- Plugs the lower end of a hollow ram and takes a removable stirring tool.
- Datum: the tube's lower end and its axis.
- Tube: stainless 304, 63.5 mm outside, 47.6 mm bore.
- Tool: a 34 mm round stub, pushed in 52 mm and locked by an M12 × 60 cross screw, which is threaded in the stub and needs a bearing in both walls around it.
- Bellows: a rubber cuff for 63.5 mm covers the zone from 3 to 34 mm below the datum. A 9 mm wide clip sits 18 mm below it and must not slip.
- A bush of 64.5 mm bore must pass over the part.
- Load: 344 N m about the axis, and 1,023 N sideways, 229 mm below the part.
- Splashed by a neutral bath at 50 °C. 30 a year.

Everything here is round and shares one axis, so the collar is turned from 304 bar, which welds to the ram without a change of alloy. Its outside stays at the tube's 63.5 mm, so the bush slips over with 0.5 mm all round.

A 12 mm spigot of 47.3 mm diameter centres it in the tube for welding. The socket is 34.1 mm by 52 deep. Solid metal above it seals the ram.

The weld to the tube must be ground flush, or its bead stops the bush. On a square shoulder, with no groove for the weld, grinding may leave only a skin to carry the torque and 1,023 × 0.301 = 308 N m of bending. So the shoulder's outer edge has a 3 mm × 45° bevel, to be filled with weld: a 3 mm throat then sees about 37 MPa from bending and 21 MPa from torque.

The body is 72 mm long, because cuff and cross screw must sit one below the other. The screw is 24 mm from the lower end, and its 20 mm counterbore ends 4 mm below the cuff. The 12.2 mm hole fits the screw closely. Torque puts 344 / 0.034 = 10.1 kN on each wall, about 75 MPa of bearing pressure beside the counterbore.

A groove, 12 mm wide and 2.5 deep, holds the clip.

The model, in build123d:

```python
"""Collar. Plugs the ram's lower end, and takes the tool's stub.

z points up from the collar's own lower end; the tube's lower end, the datum, is at z = 72.
"""

import math
from collections import namedtuple
from build123d import *

PITCH = {3: 0.5, 4: 0.7, 5: 0.8, 6: 1.0, 8: 1.25, 12: 1.75}
TAP_DRILL = {3: 2.5, 4: 3.3, 5: 4.2, 6: 5.0, 8: 6.8, 12: 10.2}
CLEARANCE = {3: 3.4, 4: 4.5, 5: 5.5, 6: 6.6, 8: 9.0, 12: 13.5}
COUNTERBORE = {4: 7.5, 5: 9.5, 6: 11.0, 8: 18.0, 12: 20.0}
SUNK_HEAD = 6.72  # ISO 10642 M3
RECESS = 6.5
LEAD_IN, DRILL_POINT = 0.5, 140
FITTED_PLAY = 0.2  # round a bolt that works in shear
REAM_UNDER = 0.2
PY = (0, 1, 0)
PZ = (0, 0, 1)
Holes = namedtuple("Holes", "kind size points way depth blind recess", defaults=(False, RECESS))


def pair(half, about=0):
    return [about - half, about + half]


RAM_D = 63.5
RAM_WALL = 7.938
RAM_LOW = -406
COLLAR_D, COLLAR_LOW, COLLAR_SPIGOT, COLLAR_SOCKET, COLLAR_SCREW_Z = RAM_D, -478, 12, 52, -454
WELD_BEVEL = 3  # filled with weld, which is then ground flush
STUB_D = 34
BOOT_LOW = -440
GROOVE_D = 58.5
GROOVE_WIDTH = 12
LOWER_BAND_Z = BOOT_LOW + 16
LOW, HIGH = (Align.CENTER, Align.CENTER, Align.MIN), (Align.CENTER, Align.CENTER, Align.MAX)


def facing(point, way):
    """A place at point whose -z is the given way."""
    return Plane(point, z_dir=-Vector(way)).location


def seat(point, way, d, depth):
    """A bored seat with its lead-in."""
    with Locations(facing(point, way)):
        Cylinder(d / 2, depth, align=HIGH, mode=Mode.SUBTRACT)
        Cone(d / 2, d / 2 + LEAD_IN, LEAD_IN, align=HIGH, mode=Mode.SUBTRACT)


def diameter(h):
    return CLEARANCE[h.size] if h.kind in ("clear", "counterbore", "countersink") else h.size + FITTED_PLAY * (h.kind == "fitted")


def drill(*sets):
    for h in sets:
        with Locations(*(facing(p, h.way) for p in h.points)):
            d = diameter(h)
            Cylinder(d / 2, h.depth, align=HIGH, mode=Mode.SUBTRACT)
            if h.kind == "tap" and h.blind:
                Cylinder(TAP_DRILL[h.size] / 2, h.depth + 3 * PITCH[h.size], align=HIGH, mode=Mode.SUBTRACT)
            if h.kind in ("plain", "ream") and h.blind:
                r, deep = ((d - REAM_UNDER) / 2, h.depth + 1) if h.kind == "ream" else (d / 2, h.depth)
                Cylinder(r, deep, align=HIGH, mode=Mode.SUBTRACT)
                with Locations((0, 0, -deep)):
                    Cone(0, r, r / math.tan(math.radians(DRILL_POINT / 2)), align=HIGH, mode=Mode.SUBTRACT)
            if h.kind in ("counterbore", "fitted"):
                Cylinder(COUNTERBORE[h.size] / 2, h.recess, align=HIGH, mode=Mode.SUBTRACT)
            if h.kind == "countersink":
                Cone(d / 2, SUNK_HEAD / 2, (SUNK_HEAD - d) / 2, align=HIGH, mode=Mode.SUBTRACT)


def outline(points, plane=Plane.XY):
    turn = sum(a[0] * b[1] - b[0] * a[1] for a, b in zip(points, [*points[1:], points[0]]))
    with BuildSketch(plane) as sketch:
        Polygon(*(points if turn > 0 else points[::-1]), align=None)
    return sketch.sketch


def cuff_groove(d, zs):
    revolve(outline([(d / 2, zs[0]), (d, zs[0]), (d, zs[1]), (d / 2, zs[1])], Plane.XZ), Axis.Z, mode=Mode.SUBTRACT)


COLLAR_LENGTH, COLLAR_SPIGOT_D, COLLAR_BORE = RAM_LOW - COLLAR_LOW, RAM_D - 2 * RAM_WALL - 0.35, STUB_D + 0.1
COLLAR_GROOVE = pair(GROOVE_WIDTH / 2, LOWER_BAND_Z - COLLAR_LOW)
COLLAR_SCREW = Holes("fitted", 12, [(0, -COLLAR_D / 2, COLLAR_SCREW_Z - COLLAR_LOW)], PY, COLLAR_D, recess=3.5)

with BuildPart() as collar:
    Cylinder(COLLAR_D / 2, COLLAR_LENGTH, align=LOW)
    chamfer(collar.edges().group_by(Axis.Z)[-1], WELD_BEVEL)
    Cylinder(COLLAR_SPIGOT_D / 2, COLLAR_LENGTH + COLLAR_SPIGOT, align=LOW)
    chamfer(collar.edges().group_by(Axis.Z)[0] + collar.edges().group_by(Axis.Z)[-1], 1)
    cuff_groove(GROOVE_D, COLLAR_GROOVE)
    seat((0, 0, 0), PZ, COLLAR_BORE, COLLAR_SOCKET)
    drill(COLLAR_SCREW)

result = collar.part
```
